The control board of a small drone carries a motion sensor, which rotor shake would upset. Four of these parts hold the board between posts and screws so that it touches neither.

Datum: the top of a post.
- Board: 1.2 mm thick, about 10 g with its parts, with a 3.7 mm hole at each post.
- Post: 4.4 mm across.
- Screw: shoulder 2.5 mm in diameter, head 4.4 mm across. Its shoulder stops the head 4.6 mm above the post, however hard it is driven.
- The board should lie midway between post and head, held lightly and without rattle.
- The parts must stay on the board while it is lowered over the posts.
- Rotors turn at 72 to 98 turns a second.
- The motor switches beside it run warm.
- 200,000 a year.

Softness and warmth together suggest silicone, pressed in a split mould round a core pin.

The shape is a grommet with a flange on each face of the board, so the board meets rubber above, below and at the edge of its hole. The neck is 3.7 mm, as the hole, and 1.2 mm long, as the board. The flanges are 6 mm across; one folds to pass through the hole, and then both keep the part in place during assembly.

Between post and head there are 4.6 − 1.2 = 3.4 mm for two flanges, 1.7 mm each. I make each 1.9 mm high, so the screw's shoulder leaves it squeezed by 0.2 mm: enough to stop rattle, with a light push of about 2 N.

The cushions do not keep rotor shake from the sensor. Even in silicone of 30 Shore A, about 1.1 MPa, a flange of some 17 mm² has a stiffness of 1.1 × 17 / 1.9 = 10 N/mm. Eight make 80 N/mm, on which 10 g bounces at about 450 Hz. To weaken shake at 72 Hz that would have to be under 72 / √2 = 51 Hz, on rubber nearly 80 times softer, which no solid grommet of this height gives. So I ask the control board's designer for a second-order low-pass filter at 30 Hz on the sensor's signals, which leaves (30 / 72)² = 0.17 of the shake at 72 Hz, and less at higher speeds. It delays the signals by 1.4 / (2π × 30) = 0.007 s, which the controller's tuning has to allow for. The cushions then only have to hold the board, lightly and without rattle.

Each flange is straight for 0.9 mm and then tapers to 4.4 mm, the size of post and head. The bore is 2.5 mm, to fit the shoulder, which leaves a wall of 0.6 mm in the neck.

The part in CadQuery (millimetres):

```python
"""Board cushion. A grommet, with a flange on each face of the board.

The origin is in the middle of the board's thickness, 2.3 mm above the top of the post once the screw is down.
"""

import cadquery as cq

SHOULDER_D = 2.5
SHOULDER_HEAD = (4.4, 1.3)
BOARD_T = 1.2
CUSHION_D = 6
CUSHION_NECK = 3.7
CUSHION_FLANGE = 1.9

bore, neck, outside, face = SHOULDER_D / 2, CUSHION_NECK / 2, CUSHION_D / 2, BOARD_T / 2
half = [(neck, face), (outside, face), (outside, face + 0.9), (SHOULDER_HEAD[0] / 2, face + CUSHION_FLANGE), (bore, face + CUSHION_FLANGE)]
cushion = (
    cq.Workplane("XZ")
    .polyline(half + [(x, -z) for x, z in reversed(half)])
    .close()
    .revolve(360, (0, 0, 0), (0, 1, 0))
)

result = cushion
```
